Staff can swing a screen flap out of the side of a kiosk. Behind it the torso must stay closed against hands and splashes. Datum: the flap's pivot; x outward, y along the flap, z up.

- The shut flap fills x = -17 to 7.5 mm, y = ±127.5 and z = -217 to 8. Its opening in the torso's side is 259 wide.
- Torso inside: side sheet at x = 6.3, floor at z = -226.5, roof at z = 35.3, shoulder 20.8 mm radius.
- Two hinge tongues, 36 x 3, pass inward at y = ±88, z = 0. This part sets their place; a rail behind it carries their load.
- The screen's leads pass in a split grommet for a 22 mm hole, at y = 44, z = 5.
- Two rubber bumpers, 3 mm high, stop the flap's rear edge at y = ±118, z = -215, and pass on a hand's push.
- 600 a year.

The bumpers set the back wall: 3 mm behind the flap's rear edge, at x = -20. From there two cheeks run out 26 mm to the torso's side sheet. They stand 259 mm apart, so they back the upright edges of the opening. All three walls come from one laser-cut blank with two folds. It reaches from floor to roof, 262 mm, so it can be welded shut all round, and the cheeks' upper corners are rounded to follow the shoulder.

As the rail takes the hinges, 0.8 mm DC01 is enough. The bumpers press only 11.5 mm from a cheek and from the floor, where the thin sheet is held. The hinge slots are 36.6 x 3.6 mm, so 0.3 mm of play a side locates each tongue before its screws go in.

CAD program (FreeCAD, mm):

```python
"""Screen well. Closes the torso behind the flap from floor to roof, and backs the opening's edges. Origin on the flap's pivot."""

import FreeCAD as App
import Part
from FreeCAD import Vector

SLIM = 0.8
THIN = 1.2
STOUT = 2
CHASSIS_T = STOUT  # the torso's floor, on which the well stands
WRAP_T = THIN
WELL_T = SLIM
SEAM = 0.1  # fit-up gap at a weld
BUSH_HOLE = 22
TORSO_HALF = 150
TORSO_H = 265
TORSO_R = 22
FLAP_W = 255
FLAP_FACE = 7.5
FLAP_DEPTH = 24.5
FLAP_GAP = 2
FLAP_PIVOT = (TORSO_HALF - FLAP_FACE, 155, 228.5)
BUMPER_H = 3
WELL_FACE = FLAP_FACE - FLAP_DEPTH - BUMPER_H  # the closed well behind the flap
WELL_BACK = WELL_FACE - WELL_T
WELL_BUSH = (44, 5)
FLAP_HINGES = (-88, 88)
HINGE_L = 36
HINGE_FOOT = 3


def holes(shape, x, spots, d, reach=4):
    """Round holes through the wall that lies at x."""
    for y, z in spots:
        shape = shape.cut(Part.makeCylinder(d / 2, 2 * reach, Vector(x - reach, y, z), Vector(1, 0, 0)))
    return shape


def windows(shape, x, spots, width, height, radius=2, reach=4):
    """Windows with round corners through the wall that lies at x."""
    for y, z in spots:
        window = Part.makeBox(2 * reach, width, height, Vector(x - reach, y - width / 2, z - height / 2))
        corners = [e for e in window.Edges if abs(e.CenterOfMass.x - x) < 0.01]
        shape = shape.cut(window.makeFillet(radius, corners))
    return shape


def block(x1, x2, half, z1, z2, radius):
    """A block, 2 * half wide, whose upright edges at x1 are round."""
    box = Part.makeBox(x2 - x1, 2 * half, z2 - z1, Vector(x1, -half, z1))
    middle = (z1 + z2) / 2
    uprights = [e for e in box.Edges
                if abs(e.CenterOfMass.x - x1) < 0.01 and abs(e.CenterOfMass.z - middle) < 0.01]
    return box.makeFillet(radius, uprights)


z = FLAP_PIVOT[2]
inside, half = WRAP_T + SEAM, FLAP_W / 2 + FLAP_GAP
floor, roof = CHASSIS_T - z, TORSO_H - inside - z
front = FLAP_FACE - inside

# the bends have an inside radius of one sheet thickness
well = block(WELL_BACK, front, half + WELL_T, floor, roof, 2 * WELL_T)
top_front = [e for e in well.Edges
             if abs(e.CenterOfMass.x - front) < 0.01 and abs(e.CenterOfMass.z - roof) < 0.01]
well = well.makeFillet(TORSO_R - inside, top_front)
well = well.cut(block(WELL_FACE, FLAP_FACE, half, floor - 1, roof + 1, WELL_T))

well = windows(well, WELL_FACE, [(y, 0) for y in FLAP_HINGES], HINGE_L + 0.6, HINGE_FOOT + 0.6, 0.2)  # these locate the hinges
well = holes(well, WELL_FACE, [WELL_BUSH], BUSH_HOLE)

result = well
Part.show(result)
```
